- Sits between a slotted aluminium rail and the fixing lug of a small sensor.
- Datum: the rail's top. The rail is 8.2 mm wide with a 4.3 mm slot along its middle; the lips beside the slot are 1.1 mm thick and have top edges rounded to 0.3 mm.
- A square M3 nut is drawn up under those lips. Nothing may hold it off them.
- The lug's underside is 3.3 mm above the datum. It is 7.8 mm wide, and the sensor's body begins 4.3 mm from the slot's centre.
- An M3 screw passes through lug, spacer and nut with a pull of about 670 N.
- The spacer must stay square to the rail and keep the screw central in the slot.
- Oil mist; 6,000 a year.

The spacer is a block 7.8 mm square and 3.3 mm high, matching the lug and staying 0.4 mm clear of the sensor's body.

Moulded onto a sensor lug, it would make a thick lump that sinks as it cools, so a separate piece is easier to mould well.

Two keys on the underside drop into the slot. They are 4.0 mm wide in 4.3 mm, and 5.5 mm apart along it, so they stop the block turning and keep the screw near the middle. They reach down 0.8 mm, less than the 1.1 mm lips, so the nut still pulls up against metal.

The block stands on the flat tops of the lips, two strips about 1.35 x 7.8 mm. The screw's 670 N gives about 32 MPa there, which glass-filled PBT can carry. The tool parts at the top face, and the sides have 0.6° of draft.

The part in CadQuery (millimetres):

```python
"""Switch spacer. Stands on the rail's lips; two keys in the slot keep it square, and the screw in the middle."""

import cadquery as cq

RAIL_SLOT = 4.3
RAIL_LIP = 1.1
RAIL_PLAY = 0.3
DRAFT = 0.6
LUG_W = 7.8
LUG_R = 0.8
SCREW_HOLE = 3.4
SPACER_T = 3.3
KEY_L, KEY_W, KEY_H, KEY_PITCH = 1.5, RAIL_SLOT - RAIL_PLAY, RAIL_LIP - RAIL_PLAY, 5.5  # the spacer's two keys

outline = cq.Sketch().rect(LUG_W, LUG_W).vertices().fillet(LUG_R).reset()
keys = cq.Workplane("XY").rarray(KEY_PITCH, 1, 2, 1).rect(KEY_L, KEY_W).extrude(-KEY_H)

spacer = (
    cq.Workplane("XY")
    .workplane(offset=SPACER_T)
    .placeSketch(outline)
    .extrude(-SPACER_T, taper=DRAFT)
    .union(keys)
    .faces(">Z")
    .workplane(origin=(0, 0, SPACER_T))
    .hole(SCREW_HOLE)
)

result = spacer
```
